The cradle tilts ±40° between the arms of a turntable's yoke, with polyurethane buffers as stops from 42.5°, and carries 150 kg centred 102 mm over the tilt axis. Sizes are in mm from where pan and tilt axes meet. Trunnions join at x ±193: a 60 spigot 3.5 long, four M8 on a 38 circle and two 6 dowels 72 apart. The left one brings up to 320 N m. The payload plate, 340 x 336 x 12, rests at z -10 on six M8 in two rows 326 apart, pitch 133. A stop plate bolts to the right face by three M6 at radius 56. A 4 mm lead comes out of the right trunnion to an M8 socket at the rear. Set screws close four M4 and two M6 holes in the tops of the sides. Below, the yoke's beam lies at z -230, and rises from x ±170 to z -189 at x ±215. Outdoor use, behind a fence whose gate stops the drives; 40 a year.

The torque enters on one side and the weight spreads over both, so the cradle needs a deep, stiff section under the plate. A sand-cast A356 trough does that without a core, since it is open at the top and both ends.

It is 386 mm wide, 346 mm long and 192 mm high. Below the plate the side walls are 40 to 42 mm thick, which gives it a ledge to rest on and the lowest screw of each trunnion ample metal. Above the ledge they are 20 mm, so the holes of the other three screws, 21.8 mm deep from the outer face, come out inside; their threads are whole, but need sealant outdoors. The trough's sides lie at x ±153 at the ledge, which leaves 163 - 4 - 153 = 6 mm beside the plate's M8 threads. At x ±157 it would be only 2 mm, which the casting's own error can use up. Pockets 22 mm deep in each side take weight out where nothing is bolted, and leave about 19 mm. They face sideways and would need cores, so they must be milled. The floor is 16 mm, with a round hole and four slots.

The lower edges are bevelled, because square ones would hit the yoke's rising shoulders. With the bevels alone they would pass by about 3 mm at 40° and by under 2 mm at the stops. That is too little: cradle and yoke are both sand castings, each of which can be 2 mm out, and the buffers give when hit. So the lower edge of each end, bevels included, has an 8 mm chamfer, which leaves about 7 mm at 40° and 5.6 mm at 42.5°. With both castings 2 mm out, 1.6 mm of that remains, which lasts until the buffers have given by nearly 4°.

If the trunnion's screws slip, its two dowels take 320 / (2 x 0.036) = 4.4 kN each. Their holes are reamed 6.04 mm, so both sides go together without force.

CAD program (build123d, mm):

```python
"""Cradle."""

import math
from typing import NamedTuple
from build123d import *

DOWN = (Align.CENTER, Align.CENTER, Align.MAX)
FLIP = Rot(X=180)
LEFT, RIGHT = SIDES = (-1, 1)
QUARTERS = (0, 90, 180, 270)
PITCH = {2: 0.4, 3: 0.5, 4: 0.7, 5: 0.8, 6: 1, 8: 1.25, 10: 1.5}  # ISO 261 coarse
TAP_DRILL = {2: 1.6, 3: 2.5, 4: 3.3, 5: 4.2, 6: 5, 8: 6.8, 10: 8.5}
CLEARANCE = {2: 2.4, 3: 3.4, 4: 4.5, 5: 5.5, 6: 6.6, 8: 9}  # ISO 273 medium
COUNTERBORE = {4: 10, 5: 10, 6: 11, 8: 14}
COUNTERSINK = 2.25  # x d, for ISO 10642
DRILL_POINT, REAM_STOCK = 140, 0.2
LEAD_IN = 0.5
DOWEL_PLAY = 0.04  # where a bought dowel slips into a slot or hole
DRAFT = 1


class Holes(NamedTuple):
    """A pattern of holes. Each place lies in a mouth, with its z pointing out of the metal."""
    kind: str  # drill, tap, ream, counterbore or countersink
    size: float  # the screw's size; for drill and ream, the diameter
    depth: float
    places: list
    through: bool = False
    head: float = 0  # depth of a counterbore
    fine: float = 0  # pitch of a fine thread


def spaced(count, start=0):
    return [start + k * 360 / count for k in range(count)]


def around(radius, angles, z, under=False):
    """Places on a bolt circle."""
    return [Rot(Z=a) * Pos(radius, 0, z) * (FLIP if under else Location()) for a in angles]


def at(points, z, under=False):
    return [Pos(x, y, z) * (FLIP if under else Location()) for x, y in points]


def corners(x, y):
    return [(-x, -y), (x, -y), (x, y), (-x, y)]


def lean(height, angle=DRAFT):
    return height * math.tan(math.radians(angle))


def side_face(side, x, z=0):
    """A face across the elevation axis: its z points outward, its x upward."""
    return Plane((side * x, 0, z), x_dir=(0, 0, 1), z_dir=(side, 0, 0)).location


def on(frame, places):
    return [frame * p for p in places]


HEAD_OUT = 322
CRADLE_OUT = 193
CRADLE_FACE = CRADLE_OUT - HEAD_OUT
TRUNNION_PILOT = 60
PILOT_DEPTH = 4
TRUNNION_BOLT_R = 19
TRUNNION_DOWEL_R = 36
TRUNNION_DOWEL_ANGLES = spaced(2, 90)
TRUNNION_DOWEL_HOLES = Holes("ream", 6, 10, around(TRUNNION_DOWEL_R, TRUNNION_DOWEL_ANGLES, CRADLE_FACE, True))
CHEEK_IN, CHEEK_TOP, CHEEK_FLAT, CHEEK_LOW, CRADLE_HALF = 173, 43, 134, 8, 173
LEDGE_IN, LEDGE_Z, CRADLE_FLOOR, CRADLE_BOTTOM, CRADLE_KEEL, CRADLE_BILGE, CRADLE_FILLET = 153, -10, -133, -149, 161, -122, 5
CRADLE_END_CHAMFER = 8  # keeps the ends' lower edges off the yoke
FLOOR_SLOT, FLOOR_SLOT_AT, FLOOR_HOLE = (52, 42), 115, 50
SIDE_POCKET, SIDE_POCKET_AT, SIDE_POCKET_DEPTH, SIDE_POCKET_R = (78, 84), (-69, 116), 22, 12  # up x along
CHANNEL_W, CHANNEL_DEPTH, CHANNEL_PATH = 6, 11, [(-3, 3), (17, -17), (17, -150)]  # the payload lead's way to the rear
PAYLOAD_SCREW_X = 163
PAYLOAD_PITCH = 133
PAYLOAD_SCREWS = [(s * PAYLOAD_SCREW_X, k * PAYLOAD_PITCH) for s in SIDES for k in (-1, 0, 1)]
CHEEK_PLUG_Y, CHEEK_LARGE_PLUG_Y = (-88, 33), 51
STRIKER_T = 20
STRIKER_BOLT_R = 56
STRIKER_HOLES = Holes("counterbore", 6, STRIKER_T, around(STRIKER_BOLT_R, (135, 190, 245), STRIKER_T), True, 7)
CRADLE_FACES = [side_face(s, CRADLE_OUT) for s in SIDES]
CRADLE_PLATE_TAPS = Holes("tap", 8, 19, at(PAYLOAD_SCREWS, LEDGE_Z))
CRADLE_TRUNNION_TAPS = Holes("tap", 8, 14, [f * p for f in CRADLE_FACES for p in around(TRUNNION_BOLT_R, QUARTERS, -PILOT_DEPTH)])
CRADLE_DOWEL_HOLES = Holes("ream", TRUNNION_DOWEL_HOLES.size + DOWEL_PLAY, 11, [f * p for f in CRADLE_FACES for p in around(TRUNNION_DOWEL_R, TRUNNION_DOWEL_ANGLES, 0)])
CRADLE_STRIKER_TAPS = Holes("tap", 6, 14, on(CRADLE_FACES[1] * Pos(Z=-STRIKER_T), STRIKER_HOLES.places))
CRADLE_OUTLET_TAP = Holes("tap", 8, CRADLE_OUT - CHEEK_IN, on(CRADLE_FACES[1], at(CHANNEL_PATH[-1:], 0)), True)
CHEEK_X = (CHEEK_IN + CRADLE_OUT) / 2
CRADLE_PLUG_TAPS = Holes("tap", 4, 7.5, at([(s * CHEEK_X, y) for s in SIDES for y in CHEEK_PLUG_Y], CHEEK_TOP))
CRADLE_LARGE_PLUG_TAPS = Holes("tap", 6, 10, at([(s * CHEEK_X, CHEEK_LARGE_PLUG_Y) for s in SIDES], CHEEK_TOP))
CRADLE_HOLES = (CRADLE_PLATE_TAPS, CRADLE_TRUNNION_TAPS, CRADLE_DOWEL_HOLES, CRADLE_STRIKER_TAPS, CRADLE_OUTLET_TAP, CRADLE_PLUG_TAPS, CRADLE_LARGE_PLUG_TAPS)


def drill_size(holes):
    if holes.kind == "tap":
        return holes.size - holes.fine if holes.fine else TAP_DRILL[holes.size]
    if holes.kind == "ream":
        return round(holes.size, 1) - REAM_STOCK
    return holes.size if holes.kind == "drill" else CLEARANCE[holes.size]


def drill_depth(holes):
    """The full diameter of a blind hole runs three pitches past its thread."""
    return holes.depth + (0 if holes.through else {"tap": 3 * PITCH.get(holes.size, 1), "ream": 1}.get(holes.kind, 0))


def drill_tip(d):
    return lean(d / 2, 90 - DRILL_POINT / 2)


def hole_shape(holes):
    drill, deep = drill_size(holes) / 2, drill_depth(holes)
    if holes.kind in ("tap", "ream"):
        points = [(holes.size / 2, 0), (holes.size / 2, -holes.depth)] + ([] if holes.through else [(drill, -holes.depth), (drill, -deep)])
    elif holes.kind == "counterbore":
        wide = COUNTERBORE[holes.size] / 2
        points = [(wide, 0), (wide, -holes.head), (drill, -holes.head), (drill, -deep)]
    elif holes.kind == "countersink":
        wide = COUNTERSINK * holes.size / 2
        points = [(wide, 0), (drill, drill - wide), (drill, -deep)]
    else:
        points = [(drill, 0), (drill, -deep)]
    with BuildPart(mode=Mode.PRIVATE) as shape:
        with BuildSketch(Plane.XZ):
            Polygon((0, -deep - (0 if holes.through else drill_tip(2 * drill))), *points[::-1], (0, 0), align=None)
        revolve(axis=Axis.Z)
    return shape.part


def drill(*patterns):
    """Sinks the hole patterns into the part that is being built."""
    for holes in patterns:
        shape = hole_shape(holes)
        with Locations(*holes.places):
            add(shape, mode=Mode.SUBTRACT)


def mirrored(half):
    """A closed outline from its right half."""
    return half + [(-x, y) for x, y in reversed(half)]


def slot_outline(path, width):
    with BuildSketch(mode=Mode.PRIVATE) as outline:
        for a, b in zip(path, path[1:]):
            SlotCenterPoint(((a[0] + b[0]) / 2, (a[1] + b[1]) / 2), b, width)
    return outline.sketch


CRADLE_SIDE = mirrored([(CRADLE_HALF, CRADLE_BOTTOM), (CRADLE_HALF, CHEEK_LOW), (CHEEK_FLAT, CHEEK_TOP)])
SIDE_POCKETS = [(SIDE_POCKET_AT[0], s * SIDE_POCKET_AT[1]) for s in SIDES]


def cradle_trough(top=LEDGE_Z):
    """The cast trough under the payload plate, with its draft."""
    with BuildSketch(mode=Mode.PRIVATE) as trough:
        Polygon(*mirrored([(LEDGE_IN - lean(LEDGE_Z - CRADLE_FLOOR), CRADLE_FLOOR), (LEDGE_IN + lean(top - LEDGE_Z), top)]), align=None)
        fillet(trough.vertices().group_by(Axis.Y)[0], CRADLE_FILLET)
    return trough.sketch


trough, channel = cradle_trough(), slot_outline(CHANNEL_PATH, CHANNEL_W)
with BuildPart() as cradle:
    with BuildSketch(Plane.XZ):
        Polygon(*mirrored([(CRADLE_KEEL, CRADLE_BOTTOM), (CRADLE_OUT, CRADLE_BILGE), (CRADLE_OUT, CHEEK_TOP), (CHEEK_IN, CHEEK_TOP), (CHEEK_IN, LEDGE_Z)]), align=None)
        add(trough, mode=Mode.SUBTRACT)
    extrude(amount=CRADLE_HALF, both=True)
    with BuildSketch(Plane.YZ):
        Polygon(*CRADLE_SIDE, align=None)
    extrude(amount=CRADLE_OUT, both=True, mode=Mode.INTERSECT)
    chamfer([e for e in cradle.edges() if abs(abs((e @ 0.5).Y) - CRADLE_HALF) < 0.01  # the lower edge of each end, with its bevels
             and min(v.Z for v in e.vertices()) < CRADLE_BOTTOM + 0.01], CRADLE_END_CHAMFER)
    with BuildSketch(Plane.XY.offset(CRADLE_BOTTOM)):
        Circle(FLOOR_HOLE / 2)
        with Locations(*corners(FLOOR_SLOT_AT, FLOOR_SLOT_AT)):
            SlotOverall(*FLOOR_SLOT)
    extrude(amount=CRADLE_FLOOR - CRADLE_BOTTOM, mode=Mode.SUBTRACT)
    with Locations(*CRADLE_FACES):  # pilots of the trunnions
        Cylinder(TRUNNION_PILOT / 2, PILOT_DEPTH, align=DOWN, mode=Mode.SUBTRACT)
    chamfer([e for e in cradle.edges().filter_by(GeomType.CIRCLE) if abs(abs(e.arc_center.X) - CRADLE_OUT) < 0.01], LEAD_IN)
    with BuildSketch(*CRADLE_FACES):
        with Locations(*SIDE_POCKETS):
            RectangleRounded(*SIDE_POCKET, SIDE_POCKET_R)
    extrude(amount=-SIDE_POCKET_DEPTH, mode=Mode.SUBTRACT)
    extrude(CRADLE_FACES[1] * channel, CHANNEL_DEPTH, dir=(-1, 0, 0), mode=Mode.SUBTRACT)
    drill(*CRADLE_HOLES)

result = cradle.part
```
